The last joint of each digit on a robot hand has no motor. A short link makes it follow the joint before it.

What the link meets, measured from its root pin:
- root pin 2 mm, and a second 2 mm pin 22.0 mm away in the fingertip;
- slots at both ends, the narrowest 2.6 mm wide;
- with the digit fully bent, a third 2 mm pin lies on the palm side, its centre 3.5 mm along the link and 1.7 mm off the line between the two pins. The link must not touch it.

A fingertip force of 40 N, 19 mm beyond the tip joint, acts on a lever of 3.3 mm and so pulls the link with 230 N. The joint works a million times in light grease. Five go into each hand, 1,000 a year.

The third pin decides the shape. Its near side comes within 0.7 mm of the line between the pins, and a straight shank 2 mm wide would need 1.0. So the shank bows by 0.5 mm toward the back at its root. Its palm side there lies 0.5 mm off the line, and 0.2 mm stays free.

Everything lies in one plane, so the link is laser cut from 2.5 mm stainless 304, which leaves 0.1 mm in the slots. Sheet sold as 2.5 mm may be about 0.1 mm thicker, and the link would then jam. So the sheet is measured first, and only what is 2.55 mm or less is cut. The two holes are reamed to 2.04 mm, since a laser's edge is too rough to run on a pin. Tumbling and blackening follow.

The eyes have a radius of 1.9 mm. Beside the hole remain 1.76 x 2.5 mm, and 230 N gives 52 MPa. The shank sees 46 MPa, and about 115 where its bow puts it off the line of pull.

CAD program (OpenSCAD, mm):

```openscad
// Tip link. At its root the shank bows toward the back, round the pin that it passes when the digit is bent.

$fn = 96;

PIN_HOLE = 2.04;
TIP_ANCHOR = [0.5, 4.5];
TIP_PIN = [3.7, 2.3];
MIDDLE_L = 24;
TIP_LINK_T = 2.5;
TIP_LINK_W = 2;
TIP_LINK_EYE = 1.9;
TIP_LINK_BOW = 0.5;
TIP_LINK_L = norm([TIP_PIN.x, MIDDLE_L + TIP_PIN.y] - TIP_ANCHOR);

// The direction from a wheel's centre to where the belt leaves it for the next wheel.
function turn(a, b) =
    atan2(b.y - a.y, b.x - a.x) - acos((a.z - b.z) / norm([b.x - a.x, b.y - a.y]));

// The outline that runs anticlockwise round circles [u, v, radius]; a negative radius is a hollow.
module belt(wheels) {
    n = len(wheels);
    turns = [for (k = [0:n - 1]) turn(wheels[k], wheels[(k + 1) % n])];
    polygon([
        for (k = [0:n - 1])
            let (
                w = wheels[k],
                start = turns[(k + n - 1) % n],
                sweep = (turns[k] - start + 720) % 360 - (w.z < 0 ? 360 : 0),
                steps = ceil($fn * abs(sweep) / 360)
            )
            for (i = [0:steps])
                let (a = start + sweep * i / steps)
                [w.x + w.z * cos(a), w.y + w.z * sin(a)]
    ]);
}

// Extrudes a (y, z) sketch to both sides.
module across(width) {
    rotate([90, 0, 90])
        linear_extrude(width, center = true)
            children();
}

neck = 3;
side = TIP_LINK_W / 2 + neck;

function low(off) = sqrt(pow(TIP_LINK_EYE + neck, 2) - pow(off, 2)) + 0.01;

near = side - TIP_LINK_BOW;
far = side + TIP_LINK_BOW;

across(TIP_LINK_T)
    difference() {
        belt([
            [0, 0, TIP_LINK_EYE],
            [near, low(near), -neck],
            [side, TIP_LINK_L - low(side), -neck],
            [0, TIP_LINK_L, TIP_LINK_EYE],
            [-side, TIP_LINK_L - low(side), -neck],
            [-far, low(far), -neck]
        ]);
        for (z = [0, TIP_LINK_L])
            translate([0, z])
                circle(d = PIN_HOLE);
    }
```
